A boat-hatch latch needs a recessed, watertight housing for its handle and sliding shaft. Sizes in mm, from the centre of the front face; depths run into the hatch.

- Cut-out 63.5 round, flats 60 apart. Ring nut: 2.5 pitch, crests at 60.3 diameter.
- Steel cap to fill: 76.2 across, 3.5 deep, 0.5 thick; opening 55.5, flats 52.5 apart.
- Shaft 9.525, 15 above centre, sliding 5, tilted by 4.6 N m. Its O-ring (1.8 cord, 6.75 groove) runs 17 to 23 deep.
- Thrust washer, 22 diameter, seated 11.5 deep; spring shim, 22.5/16.3, at 21.5; pull washer, 20/10.5, landing at 35.5.
- Handle arms: outer radius 26.3, backs 3.5 deep, 1,000 N foot load.
- Lock cam: 19.3 below centre, 10.4 to 11.9 deep, 7.8 radius; the housing must catch it.
- Salt spray; 20,000 yearly. Mould tools have side slides, no lifters.

Filling the steel cap and forming a coarse thread both point to moulding, in PA6-GF30 for stiffness. The flange and cup are one piece, so the shaft hole is the only way through.

The outside is 62.5 mm over the thread and 59 mm over two flats, which key it in the cut-out. Side slides part on those flats. The floor is 2.5 mm thick and cored from behind.

The shaft runs in a 9.65 mm bore, reamed after moulding. It is 23 mm long below its lead-in, so the tilt puts 4,600 / 23 = 200 N on each end. Eight 1.6 mm ribs brace the sleeve and seat the shim. The bore squeezes the O-ring by 19%.

Two 2.4 mm ribs carry the handle's arms: 1,000 / (2 × 2.4 × 5.6) = 37 MPa. A 2.6 mm ledge catches the lock cam by 1.8 mm. The groove behind it is an undercut that side slides cannot reach, so it is milled in the reaming set-up.

CAD program (CadQuery, mm):

```python
"""Body."""

from math import atan2, ceil, cos, hypot, radians, sin, sqrt, tan
import cadquery as cq

INCH = 25.4
DRAFT, FINE_DRAFT = 1, 0.6
WALL = 2.5
FLANGE_D, FLANGE_T = 3 * INCH, 3.5
CROWN_ANGLE, RIM_ROUND, LIP_ROUND = 30, 1, 1.2
WELL_D, WELL_W, WELL_BLEND = 55.5, 52.5, 12
SHEET, HOOK = 0.5, 0.5  # the rim is rolled in and hooks under the nylon
CROWN_R = (FLANGE_T - 2 * RIM_ROUND) / (1 - cos(radians(CROWN_ANGLE))) + RIM_ROUND
FACE_R = FLANGE_D / 2 - RIM_ROUND - (CROWN_R - RIM_ROUND) * sin(radians(CROWN_ANGLE))
BODY_D, BODY_W, BODY_Z = 62.5, 59, 35.5
PITCH, THREAD_H, THREAD_FLAT, THREAD_Z, THREAD_LEAD = 2.5, 1.25, 0.6, 7.8, 2
FLOOR_Z, FLOOR_ROUND = 19, 1
WALL_STEP = 0.15  # the nylon wall shrinks in from the steel cap's lip
DECK_Z, DECK_Y, DECK_R, DECK_FLANK = 11.5, 2, 15, 48  # the raised deck that carries the shaft
DECK_SLOPE, DECK_ROUND, DECK_BLEND = 20, 1.5, 6
BORE_D, LEAD_D, LEAD_H = 9.65, 10.6, 1  # reamed, greased guide from deck to back, with a lead-in for the seal
SLEEVE_D, RIBS, RIB_W = 16, 8, 1.6  # ribs brace the guide and seat the spring
SEAT_Z = FLOOR_Z + WALL
KEEPER_Y, KEEPER_Z, KEEPER_T = -25.3, 7.3, 2.6  # ledge that catches the lock cam
REST_X, REST_Y, REST_W = 15, -16, 2.4  # two ribs that stop the folded handle and carry a foot
CATCH_D, CATCH_W, CATCH_Y = 16, 3, -19.7  # the lock cam's groove is milled where a moulder would use a lifter
CATCH_SWAY = 2  # it is wider by what the folded handle can sway each way
SHELF_Y, SHELF_Z = -21, 14.5  # hollow step under the keeper
PROUD, EDGE = 0.5, 0.5
SHAFT_Y = 15
ARM_T = 4


def well_outline(z, grow=0):
    """A circle between two flats at +-X, with blended corners."""
    r = WELL_BLEND + grow
    x = WELL_W / 2 - WELL_BLEND
    y = sqrt((WELL_D / 2 - WELL_BLEND) ** 2 - x**2)
    angle = atan2(y, x)
    mid_x, mid_y = x + r * cos(angle / 2), y + r * sin(angle / 2)
    end_x, end_y = x + r * cos(angle), y + r * sin(angle)
    return (
        cq.Workplane("XY", origin=(0, 0, z))
        .moveTo(x + r, -y)
        .lineTo(x + r, y)
        .threePointArc((mid_x, mid_y), (end_x, end_y))
        .threePointArc((0, WELL_D / 2 + grow), (-end_x, end_y))
        .threePointArc((-mid_x, mid_y), (-x - r, y))
        .lineTo(-x - r, -y)
        .threePointArc((-mid_x, -mid_y), (-end_x, -end_y))
        .threePointArc((0, -WELL_D / 2 - grow), (end_x, -end_y))
        .threePointArc((mid_x, -mid_y), (x + r, -y))
        .close()
    )


def deck_outline(z, inset=0):
    """A vee with a round nose, open toward the top of the cup."""
    radius, flank = DECK_R - inset, radians(DECK_FLANK)
    x, y = radius * sin(flank), DECK_Y + DECK_R - radius * cos(flank)
    end_x, end_y = x + BODY_D * cos(flank), y + BODY_D * sin(flank)
    return (
        cq.Workplane("XY", origin=(0, 0, z))
        .moveTo(-x, y)
        .threePointArc((0, DECK_Y + inset), (x, y))
        .lineTo(end_x, end_y)
        .lineTo(-end_x, end_y)
        .close()
    )


def thread_groove(root_r, open_r):
    """One turn of a right-handed 60 degree groove that starts on -X at Z = 0."""
    open_w = THREAD_FLAT + 2 * abs(open_r - root_r) * tan(radians(30))
    return (
        cq.Workplane("XZ")
        .polyline([(root_r, -THREAD_FLAT / 2), (open_r, -open_w / 2), (open_r, open_w / 2), (root_r, THREAD_FLAT / 2)])
        .close()
        .sweep(cq.Wire.makeHelix(PITCH, PITCH, root_r), isFrenet=True)
        .rotate((0, 0, 0), (0, 0, 1), 180)
    )


def flange():
    """What lies of the crowned flange under its rolled skin."""
    crown_r, rim_r = CROWN_R - SHEET, RIM_ROUND - SHEET
    half, full = radians(CROWN_ANGLE / 2), radians(CROWN_ANGLE)
    rim_x, rim_z = FLANGE_D / 2 - RIM_ROUND, FLANGE_T - RIM_ROUND
    return (
        cq.Workplane("XZ")
        .moveTo(0, SHEET)
        .lineTo(FACE_R, SHEET)
        .threePointArc(
            (FACE_R + crown_r * sin(half), CROWN_R - crown_r * cos(half)),
            (FACE_R + crown_r * sin(full), CROWN_R - crown_r * cos(full)),
        )
        .threePointArc((rim_x + rim_r, rim_z), (rim_x, rim_z + rim_r))
        .lineTo(rim_x - HOOK, rim_z + rim_r)
        .lineTo(rim_x - HOOK, FLANGE_T)
        .lineTo(0, FLANGE_T)
        .close()
        .revolve(360, (0, 0, 0), (0, 1, 0))
        .cut(well_outline(0, SHEET).extrude(BODY_Z))
        .faces("<Z")
        .edges()
        .filter(lambda e: e.BoundingBox().xmax < FACE_R - 1)
        .fillet(LIP_ROUND - SHEET)
    )


def barrel():
    """The outside of the body: its flange, and a coarse thread between two flats, which are crowned for draft."""
    outer, lean = BODY_D / 2, BODY_D / 2 * tan(radians(DRAFT))
    groove = thread_groove(outer - THREAD_H, outer + 0.1)
    flats = (
        cq.Workplane("XY")
        .polyline([(side * (BODY_W / 2 - lean * abs(k)), side * k * (outer + 1)) for side in (1, -1) for k in (-1, 0, 1)])
        .close()
        .extrude(BODY_Z)
    )

    def on_neck(edge):
        middle = edge.positionAt(0.5)
        return abs(edge.Center().z - FLANGE_T) < 0.01 and BODY_W / 2 - 0.5 < hypot(middle.x, middle.y) < outer + 0.5

    part = (
        cq.Workplane("XZ")
        .polyline(
            [
                (0, FLANGE_T),
                (outer, FLANGE_T),
                (outer, BODY_Z - THREAD_LEAD),
                (outer - THREAD_H - 0.1, BODY_Z),
                (0, BODY_Z),
            ]
        )
        .close()
        .revolve(360, (0, 0, 0), (0, 1, 0))
        .intersect(flats)
        .union(flange())
        .edges()
        .filter(on_neck)
        .fillet(EDGE)
    )
    for k in range(ceil((BODY_Z - THREAD_Z) / PITCH)):
        part = part.cut(groove.translate((0, 0, THREAD_Z + k * PITCH)))
    return part


def floor(inset=0):
    """All that lies behind the cup's floor, or so far behind it. The deck slopes down to the floor and blends into it."""
    level, rise = FLOOR_Z + inset, FLOOR_Z - DECK_Z
    deck_inset = inset * tan(radians(45 - DECK_SLOPE / 2))
    deck = (
        deck_outline(level, deck_inset - rise * tan(radians(DECK_SLOPE)))
        .extrude(-rise, taper=DECK_SLOPE)
        .intersect(cq.Workplane("XY").box(2 * BODY_D, BODY_D, 2 * BODY_Z))
    )
    return (
        cq.Workplane("XY", origin=(0, 0, level))
        .box(2 * BODY_D, BODY_D, BODY_Z, centered=(True, True, False))
        .union(deck)
        .faces("<Z")
        .edges("not >Y")
        .fillet(DECK_ROUND)
        .edges(cq.selectors.BoxSelector((-BODY_D / 2, -DECK_R, level - 0.1), (BODY_D / 2, BODY_D / 2 - 1, level + 0.1)))
        .fillet(DECK_BLEND + inset)
    )


def well():
    """The room in the cup, round the keeper and the rests, with the lead-in to the shaft's guide."""

    def round_floor(edge):
        middle = edge.positionAt(0.5)
        return edge.BoundingBox().zmin > DECK_Z - 1 and hypot(middle.x, middle.y) > WELL_W / 2 - 1

    room = (
        well_outline(FLANGE_T, -WALL_STEP)
        .extrude(SEAT_Z - FLANGE_T, taper=FINE_DRAFT)
        .cut(floor())
        .edges()
        .filter(round_floor)
        .fillet(FLOOR_ROUND)
    )

    lean = tan(radians(DRAFT))
    keeper = (
        cq.Workplane("YZ")
        .polyline(
            [
                (-BODY_D / 2, KEEPER_Z),
                (KEEPER_Y, KEEPER_Z),
                (KEEPER_Y + (SHELF_Z - KEEPER_Z) * lean, SHELF_Z),
                (SHELF_Y, SHELF_Z),
                (SHELF_Y + (SEAT_Z - SHELF_Z) * lean, SEAT_Z),
                (-BODY_D / 2, SEAT_Z),
            ]
        )
        .close()
        .extrude(BODY_D / 2, both=True)
    )

    rest_h = SEAT_Z - (ARM_T - PROUD)
    grow = 2 * rest_h * tan(radians(FINE_DRAFT))
    rests = (
        cq.Workplane("XY", origin=(0, 0, SEAT_Z))
        .pushPoints([(x, REST_Y - WELL_D / 4) for x in (REST_X, -REST_X)])
        .rect(REST_W + grow, WELL_D / 2 + grow)
        .extrude(-rest_h, taper=FINE_DRAFT)
    )

    lead = cq.Solid.makeCone(LEAD_D / 2, BORE_D / 2, LEAD_H, cq.Vector(0, SHAFT_Y, DECK_Z), cq.Vector(0, 0, 1))
    return room.cut(keeper).cut(rests).union(cq.Workplane(obj=lead))


def crescent():
    """What lies of a circle below a chord, with rounded corners."""
    radius, chord_y, r = WELL_D / 2 - EDGE, SHELF_Y - WALL + EDGE, 1
    y = chord_y - r
    x = sqrt((radius - r) ** 2 - y**2)
    angle = atan2(y, x)
    middle = (radians(90) + angle) / 2
    mid_x, mid_y = x + r * cos(middle), y + r * sin(middle)
    end_x, end_y = x + r * cos(angle), y + r * sin(angle)
    return (
        cq.Workplane("XY", origin=(0, 0, SEAT_Z))
        .moveTo(-x, chord_y)
        .lineTo(x, chord_y)
        .threePointArc((mid_x, mid_y), (end_x, end_y))
        .threePointArc((0, -radius), (-end_x, end_y))
        .threePointArc((-mid_x, mid_y), (-x, chord_y))
        .close()
    )


def back_hollows():
    """The hollow behind the floor, round the shaft's ribbed sleeve."""
    sleeve = (
        cq.Workplane("XY", origin=(0, SHAFT_Y, DECK_Z))
        .circle(SLEEVE_D / 2)
        .extrude(BODY_Z - DECK_Z, taper=FINE_DRAFT)
    )
    room = (
        well_outline(BODY_Z)
        .extrude(DECK_Z - BODY_Z, taper=DRAFT)
        .intersect(floor(WALL))
        .union(crescent().extrude(SHELF_Z + WALL - SEAT_Z, taper=DRAFT))
        .cut(sleeve)
    )
    grow = 2 * (SEAT_Z - DECK_Z) * tan(radians(DRAFT))
    rib = (
        cq.Workplane("XY", origin=(0, SHAFT_Y, DECK_Z))
        .rect(BODY_D + grow, RIB_W + grow)
        .extrude(SEAT_Z - DECK_Z, taper=DRAFT)
    )
    for k in range(RIBS // 2):
        room = room.cut(rib.rotate((0, SHAFT_Y, 0), (0, SHAFT_Y, 1), k * 360 / RIBS))
    return room


def make_body():
    bore = cq.Workplane("XY", origin=(0, SHAFT_Y, 0)).circle(BORE_D / 2).extrude(BODY_Z + 1)
    catch = (
        cq.Workplane("XY", origin=(0, CATCH_Y, KEEPER_Z + KEEPER_T))
        .slot2D(2 * CATCH_SWAY + CATCH_D, CATCH_D)
        .extrude(CATCH_W)
    )
    return barrel().cut(well()).cut(back_hollows()).cut(bore).cut(catch)


result = make_body()
```
